- Lid over a site robot's battery, and floor for its tile rack; both lift off together.
- Datum: the machine's centre, x forward, mm.
- Frame tubes at x = 28 and −235: M5 at y = ±240. Lifting threads: M8 at x = −207.5, y = ±248.5.
- Rack above: M5 from below at x = −205 and −140, y = ±152. Cable socket above: M5 from below at x = −205, y = ±27.
- A 39 mm plug must drop through near x = −130.
- The front deck ends at x = 53, with a 3 mm foam seal to squeeze. Body sides at y = ±268, tail edge at about −255.
- Load: allow 320 N for rack and tiles. The arm picks tiles from it, so sag matters.
- 60 a year.

Sag decides the thickness. Taken as a beam 536 mm wide between the tubes, 263 mm apart, a 6 mm plate gives 0.18 mm under 320 N. A 3 mm sheet would give eight times that, 1.4 mm, and the tiles would move as the stack shrinks.

So it is a flat 6 mm plate of 5052, laser cut, with no bends. It runs from x = 51 to −268, which leaves a 2 mm seam that squeezes the foam by a third and covers the tail's edge.

The cable hole is 50 mm, so the plug still passes with a grommet in place. All other holes are plain clearance holes, because the threads are in the frame, rack and socket. Two 9 mm holes let lifting eyes go straight into the frame, so the plate carries no hoist load.

Both faces get a 0.3 mm chamfer round the rim, since people lift it by its edges.

The model, in OpenSCAD:

```openscad
// Rear deck.

$fn = 96;

BODY_HALF = 268;
SIDE_T = 2;
FRAME_T = 5;
FRAME_OUT = BODY_HALF - SIDE_T;
FRAME_IN = FRAME_OUT - FRAME_T;
TUBE = 30;
TUBE_SCREW_Y = 240;
TOP_TUBES = [75, 28, -235];
CABLE_HOLE = 50;
DECK_T = 6;
DECK_X = [-268, 257];
DECK_R = 3;
EDGE_BREAK = 0.3;  // milled round both faces
DECK_SEAM = 52;
DECK_GAP = 2;
EYE_BOSS = [25, 25, 30];  // two blocks in the frame under this deck, each with an M8 thread that takes a lifting eye in place of its M8 deck screw
EYE_X = TOP_TUBES[2] + (TUBE + EYE_BOSS[0]) / 2;
EYE_Y = FRAME_IN - EYE_BOSS[1] / 2;
RACK_HALF = 171;
RACK_SCREW_Y = RACK_HALF - 19;
RACK_FOOT_X = [-205, -140];
DECK_SOCKET_X = -205;
DECK_SOCKET_SCREW = 27;
CLEARANCE_M5 = 5.5;
CLEARANCE_M8 = 9;
RACK_CABLE_X = -130;
eps = 0.2;

// Through holes at each x, on both sides of the middle.
module drill_pairs(rows, y, d) {
    for (x = rows, side = [-1, 1])
        translate([x, side * y, -eps])
            cylinder(d = d, h = DECK_T + 2 * eps);
}

module deck_outline() {
    seam = DECK_SEAM - DECK_GAP / 2;
    hull() {
        for (side = [-1, 1])
            translate([DECK_X[0] + DECK_R, side * (BODY_HALF - DECK_R)])
                circle(r = DECK_R);
        translate([seam - 1, -BODY_HALF])
            square([1, 2 * BODY_HALF]);
    }
}

// The sheet with its rim chamfered on both faces.
module deck_sheet() {
    hull() {
        linear_extrude(DECK_T)
            offset(delta = -EDGE_BREAK)
                deck_outline();
        translate([0, 0, EDGE_BREAK])
            linear_extrude(DECK_T - 2 * EDGE_BREAK)
                deck_outline();
    }
}

difference() {
    deck_sheet();

    translate([RACK_CABLE_X, 0, -eps])
        cylinder(d = CABLE_HOLE, h = DECK_T + 2 * eps, $fn = 192);

    drill_pairs([TOP_TUBES[1], TOP_TUBES[2]], TUBE_SCREW_Y, CLEARANCE_M5);
    drill_pairs([EYE_X], EYE_Y, CLEARANCE_M8);
    drill_pairs(RACK_FOOT_X, RACK_SCREW_Y, CLEARANCE_M5);
    drill_pairs([DECK_SOCKET_X], DECK_SOCKET_SCREW, CLEARANCE_M5);
}
```
